- Holds the flat front pane of a robot's head to the metal carrier behind it, with no fixing visible from outside.
- Datum: middle of the face, and the pane's back.
- Pane: 3 mm acrylic, a full ellipse of 274 × 170 mm. The head's shell starts 1 mm outside its edge.
- Carrier: a flat wall 12 mm behind the pane, 220 mm wide, from 24 mm below the middle to 60 above. Four holes for M3 screws from behind, 96 mm either side, at mid-height and 30 mm up.
- To be left free: a display 165 × 100 mm, centred 12 mm down, which is 12 mm deep and reaches from the carrier to the pane; a camera 38 mm wide, 50 mm up; a microphone strip 110 mm wide, 69 mm down.
- A hand pushes on the pane with up to 90 N.
- One per robot, 100 robots a year.

The pane needs backing at its edge, and the carrier offers four holes well inside it. The frame joins the two: a ring for the edge and two bars for the screws. It is light, shallow and needed in small numbers, so it is printed in nylon powder.

- **Ring:** 5 mm wide on the pane's own outline, so the joint takes up only the pane's edge. It is 8 mm deep, which stiffens it and still leaves 4 mm to the carrier.
- **Bars:** 12 mm wide, centred 96 mm either side, with 7.5 mm to the display. They are exactly 12 mm deep and bridge the gap from pane to carrier. A push on the pane close to the bars, in front of the carrier, goes through them as pressure. Between them the pane rests on the display, which is just as deep and so must bear up to 90 N itself. A push at the rim bends the ring and the bars' ends.
- **Threads:** four 4 mm holes, 7 mm deep, in the backs of the bars take melted-in M3 inserts. The screws come from behind, so pane and frame lift off as one unit for work on the display.

The part in CadQuery (millimetres):

```python
"""Face frame. Screwed to the carrier, it backs the glass all round its rim and on both sides of the display.

The origin lies on the pane's back, 66 mm below the middle of the face; y runs up, z back toward the carrier.
"""

import math
import cadquery as cq

HEAD_T = 3
HEAD_MID = 66
HEAD_BACK = -192
FACE_Y = 187
HEAD_ROWS = [(HEAD_BACK, 177, 129, 2.35), (30, 174, 125, 2.35), (100, 164, 114, 2.35), (145, 154, 103, 2.3), (FACE_Y, 141, 89, 2.3),
             (210, 133, 80, 2.3)]
DISPLAY = (165, 100, 12)
DISPLAY_SCREWS = [(x, z) for x in (-60, 60) for z in (66, 96)]
FACE_GAP, FRAME_RIM, FRAME_DEEP, FRAME_X, FRAME_BAR = 1, 5, 8, 96, 12
FRAME_SCREWS = [(math.copysign(FRAME_X, x), z) for x, z in DISPLAY_SCREWS]
REACH = 400


def outline(half, rise_to, power, mid, slope):
    """The outline in XY: half wide to each side at height mid, rise_to high above and below. power: fullness. Both halves lean in by slope."""
    edges = []
    for high in (rise_to, -rise_to):
        lean = min(slope * abs(high), 0.6 * half)
        turns = [k * math.pi / 400 for k in range(401)]
        rise = [abs(math.sin(t)) ** (2 / power) if 0 < k < 400 else 0 for k, t in enumerate(turns)]
        fine = [((half - lean * r) * math.copysign(abs(math.cos(t)) ** (2 / power), math.cos(t)), mid + high * r) for t, r in zip(turns, rise)]
        run = [0]
        for a, b in zip(fine, fine[1:]):
            run.append(run[-1] + math.dist(a, b))
        between = []
        for k in range(1, 12):
            s = run[-1] * k / 12
            i = max(j for j, length in enumerate(run) if length <= s)
            between.append([u + (v - u) * (s - run[i]) / (run[i + 1] - run[i]) for u, v in zip(fine[i], fine[i + 1])])
        ways = [cq.Vector(-lean, way * high).normalized() * (run[-1] / 12) for way in (1, -1)]
        edges.append(cq.Edge.makeSpline([cq.Vector(*p) for p in (fine[0], *between, fine[-1])], ways, parameters=list(range(13)), scale=False))
    return cq.Wire.assembleEdges(edges)


def face_edge(inset):
    _, a, c, n = next(row for row in HEAD_ROWS if row[0] == FACE_Y)
    a, c = (size - HEAD_T - FACE_GAP - inset for size in (a, c))
    return outline(a, c, n, HEAD_MID, math.tan(math.radians(1.5)))


bars = (
    cq.Workplane("XY")
    .pushPoints([(FRAME_X, HEAD_MID), (-FRAME_X, HEAD_MID)])
    .rect(FRAME_BAR, REACH)
    .extrude(DISPLAY[2])
    .intersect(cq.Workplane("XY").add(face_edge(FRAME_RIM - 1)).toPending().extrude(DISPLAY[2]))
)
rim = cq.Workplane("XY").add([face_edge(0), face_edge(FRAME_RIM)]).toPending().extrude(FRAME_DEEP)
screw_holes = cq.Workplane("XY", origin=(0, 0, DISPLAY[2])).pushPoints(FRAME_SCREWS).circle(2).extrude(-7)

result = rim.union(bars).cut(screw_holes)
```
